A thin flat cable rolls back and forth beside a belt drive on a beam. Keep the two apart. The origin is the motor pulley's axis on the beam's top; x runs along the belt, y toward the cable.

- Pulley: flanges 16 mm across, up to 17 high. Below it the beam has an open bore of 22.
- The near belt strand's back runs at y = 6.7, between 9.5 and 15.5 high.
- Cable: 6.5 wide, middle at y = 15. Its loop is 32 high, and the loop's tip travels from x = -16 to 79.
- A wall stands at x = -22, and a cable clamp begins at x = 98.
- Parts on the far strand pass 4 above the beam, up to y = -1.8.
- A bracket that moves with them passes over belt and cable guide, 22 above the beam.
- The cable is 0.12 thick, so no sharp edges.
- The beam can be drilled and tapped where needed.
- 300 a year.

Between pulley flange (y = 8) and cable edge (y = 11.75) there are 3.75 mm. A sheet wall fits there and a milled one would gain nothing, so I fold an angle from 1.2 mm DC01, tumble its edges smooth and zinc it.

The upright leg lies between y = 9.5 and 10.7: 1.5 mm from the flange and about 1 mm from the cable. It runs from x = -18 to 95, past both ends of the loop's travel, and is 19 mm high, 2 mm above the pulley and 3 mm below the moving bracket.

The foot cannot run the whole length, because pulley and motor bore are in the way. It starts at x = 12, and the leg's first 30 mm stand free beside the pulley. A 0.5 mm relief separates that free part from the bend.

The foot lies flat under the belt, with two 3.4 mm holes near its ends. At 1.2 mm thick it stays below everything that passes on the far strand.

CAD program (CadQuery, mm):

```python
"""Cable guide. It stands on z = 0, the beam's top; the motor pulley's axis lies at x = -110, y = 39.5."""

import cadquery as cq

SHEET, BEND_R = 1.2, 1.2  # steel and stainless sheet
CLEAR = {2: 2.4, 3: 3.4, 4: 4.5}
GUIDE_XS, GUIDE_Y, GUIDE_H, GUIDE_RELIEF = (-128, -15), 50.2, 19, 0.5  # a fence between the cable and the belt
GUIDE_FOOT_X, GUIDE_FOOT_Y, GUIDE_SCREWS = -98, 36.5, [(-93, 41), (-20, 41)]
BRACKET_R = 1.5


def guide_foot():
    """The foot, its bend and the lower part of the fence, as one angle."""
    inner = (GUIDE_FOOT_X, GUIDE_Y - SHEET, SHEET)
    foot = (
        cq.Workplane("YZ", origin=(GUIDE_FOOT_X, 0, 0))
        .polyline([
            (GUIDE_FOOT_Y, 0),
            (GUIDE_Y, 0),
            (GUIDE_Y, GUIDE_H / 2),
            (GUIDE_Y - SHEET, GUIDE_H / 2),
            (GUIDE_Y - SHEET, SHEET),
            (GUIDE_FOOT_Y, SHEET),
        ])
        .close()
        .extrude(GUIDE_XS[1] - GUIDE_FOOT_X)
    )
    foot = foot.edges("|X").edges(cq.selectors.NearestToPointSelector(
        ((GUIDE_FOOT_X + GUIDE_XS[1]) / 2, inner[1], inner[2])
    )).fillet(BEND_R)
    foot = foot.edges("|X and >Y and <Z").fillet(BEND_R + SHEET)
    foot = foot.edges("|Z and <Y").fillet(BRACKET_R)
    screws = cq.Workplane("XY").pushPoints(GUIDE_SCREWS).circle(CLEAR[3] / 2).extrude(SHEET)
    return foot.cut(screws)


def guide_fence():
    """Above the bend; its left end stands free beside the pulley."""
    bottom = BEND_R + SHEET + GUIDE_RELIEF
    return (
        cq.Workplane("XY", origin=(GUIDE_XS[0], GUIDE_Y - SHEET, bottom))
        .box(GUIDE_XS[1] - GUIDE_XS[0], SHEET, GUIDE_H - bottom, centered=False)
        .edges("|Y and (<X or >Z)")
        .fillet(BRACKET_R)
    )


result = guide_foot().union(guide_fence())
```
